A worm gearbox tilts the torch of a welding carriage. This part closes the gearbox at the back, carries the tail of the output shaft and limits the tilt. It is clamped between the gearbox and a slide.

Origin on the shaft's axis, x toward the weld, y up, seen from the slide; mm.
- Gearbox face: x from -30 to 20, y ±22.5.
- Four M3 screws pass from the gearbox into the slide at (-5, ±18.5) and (10, ±18.5).
- Two 3 mm dowels stand 4 out of the gearbox at (16.5, ±9).
- The shaft's tail is 7.96 in diameter and reaches 4.7 beyond the gearbox face. It turns slowly by hand, in grease, and then loads its bearing with up to 175 N: 65 N from the torch's overhang, the rest from the worm.
- Two 3 mm hardened pins turn with the shaft at a radius of 7.8, on opposite sides, and reach 3.6 beyond the face. From the x axis they may go 5° clockwise and 20° anticlockwise. The knob can press them against their stops with 3 N m.

400 a year.

Bearing, stops and dowel holes all have to agree with one axis, so they are milled in one set-up in a laser-cut blank. The plate is S235, 5 mm thick, blackened.

The shaft's tail runs directly in a reamed 8 mm bore. Less the chamfers, 4 mm of its length bears: 175 N over 8 x 4 mm is 5.5 MPa, so a hand-turned, greased shaft needs no separate bush.

Two curved slots, 3.2 mm wide, let the pins swing the 25° and no further. At 3 N m each pin presses with 3 / (2 x 0.0078) = 192 N, or 18 MPa on its 3.6 mm of engagement. The slots leave 2.2 mm of metal round the bore.

The 5 mm thickness also keeps the shaft's tail 0.3 mm short of the slide. The dowels fit 3.02 mm holes and set the position; the screws have clearance.

CAD program (build123d, mm):

```python
"""Swivel plate."""

import math
from typing import NamedTuple
from build123d import *

UP = (0, 0, 1)
DOWN = (0, 0, -1)
RIGHT = (1, 0, 0)
BACK = (0, 1, 0)
SIDES = (-1, 1)
PITCH = {2.5: 0.45, 3: 0.5, 4: 0.7, 5: 0.8, 6: 1, 8: 1.25}  # ISO metric coarse
CLEAR = {2.5: 2.9, 3: 3.4, 4: 4.5, 5: 5.5, 6: 6.6, 8: 8.5}
SLIP = 0.02  # play of a dowel in its hole
LEAD_IN = 0.3  # chamfer at the mouth of a reamed bore
DOWEL_D = 3
SWIVEL_H = 45
SWIVEL_Y = (-30, 20)
BACK_T = 5
SWIVEL_SCREWS = [(y, 18.5 * s) for y in (-5, 10) for s in SIDES]
SWIVEL_DOWELS = [(16.5, 9 * s) for s in SIDES]
TAIL_D = 8
STOP_R = 7.8
STOP_D = 3
TILT_RANGE = (-5, 20)


class Holes(NamedTuple):
    """A pattern of like holes. depth: of the full diameter, or of the thread."""
    name: str
    way: tuple
    places: list
    d: float
    depth: float
    kind: str = "drill"  # drill, tap or ream
    blind: bool = False
    sink: float = 0  # diameter of a 90 degree countersink
    counterbore: tuple = ()
    fine: float = 0  # pitch of a fine thread

    @property
    def pitch(self):
        return self.fine or PITCH[self.d]

    @property
    def mouth(self):
        return self.sink or self.d + (2 * LEAD_IN if self.kind == "ream" else 0)

    @property
    def core(self):
        return {"drill": lambda: self.d, "ream": lambda: self.d - 0.2, "tap": lambda: self.d - self.pitch}[self.kind]()

    @property
    def core_depth(self):
        return self.depth + (0 if not self.blind or self.kind == "drill" else 1 if self.kind == "ream" else 1.7 * self.pitch)


def on(points, z=0):
    return [(x, y, z) for x, y in points]


BACK_HOLES = [Holes("tail bearing", UP, [(0, 0, 0)], TAIL_D, BACK_T, "ream"), Holes("screws", UP, on(SWIVEL_SCREWS), CLEAR[3], BACK_T),
              Holes("dowels", UP, on(SWIVEL_DOWELS), DOWEL_D + SLIP, BACK_T, "ream")]
HANG = (Align.CENTER, Align.CENTER, Align.MAX)


def at(point, z=UP, x=None):
    """The place at a point whose z points along z."""
    return Location(Plane(point, x_dir=x or (BACK if abs(z[0]) > 0.9 else RIGHT), z_dir=z))


def bore(patterns):
    """Cuts hole patterns into the piece that is being built."""
    for h in patterns:
        with Locations(*[at(p, tuple(-v for v in h.way)) for p in h.places]):
            Cylinder(h.d / 2, h.depth, align=HANG, mode=Mode.SUBTRACT)
            if h.blind:
                Cylinder(h.core / 2, h.core_depth, align=HANG, mode=Mode.SUBTRACT)
                with Locations((0, 0, -h.core_depth)):
                    Cone(0, h.core / 2, 0.3 * h.core, align=HANG, mode=Mode.SUBTRACT)
            if h.mouth > h.d:
                Cone(0, h.mouth / 2, h.mouth / 2, align=HANG, mode=Mode.SUBTRACT)
            if h.counterbore:
                Cylinder(h.counterbore[0] / 2, h.counterbore[1], align=HANG, mode=Mode.SUBTRACT)


def stop_slots():
    """The arcs in which the wheel's two stop pins run."""
    margin = math.degrees(0.1 / STOP_R)
    with BuildSketch(Plane.XY.offset(BACK_T)) as slots:
        for start in (TILT_RANGE[0] + margin, TILT_RANGE[0] + margin + 180):
            SlotArc(CenterArc((0, 0), STOP_R, start, TILT_RANGE[1] - TILT_RANGE[0] - 2 * margin, mode=Mode.PRIVATE), STOP_D + 0.2)
    return slots.sketch


with BuildPart() as plate:
    with BuildSketch():
        with Locations((sum(SWIVEL_Y) / 2 + 1, 0)):
            RectangleRounded(SWIVEL_Y[1] - SWIVEL_Y[0] - 2, SWIVEL_H, 2)
    extrude(amount=BACK_T)
    extrude(stop_slots(), amount=BACK_T, dir=DOWN, mode=Mode.SUBTRACT)
    bore(BACK_HOLES)

result = plate.part
```
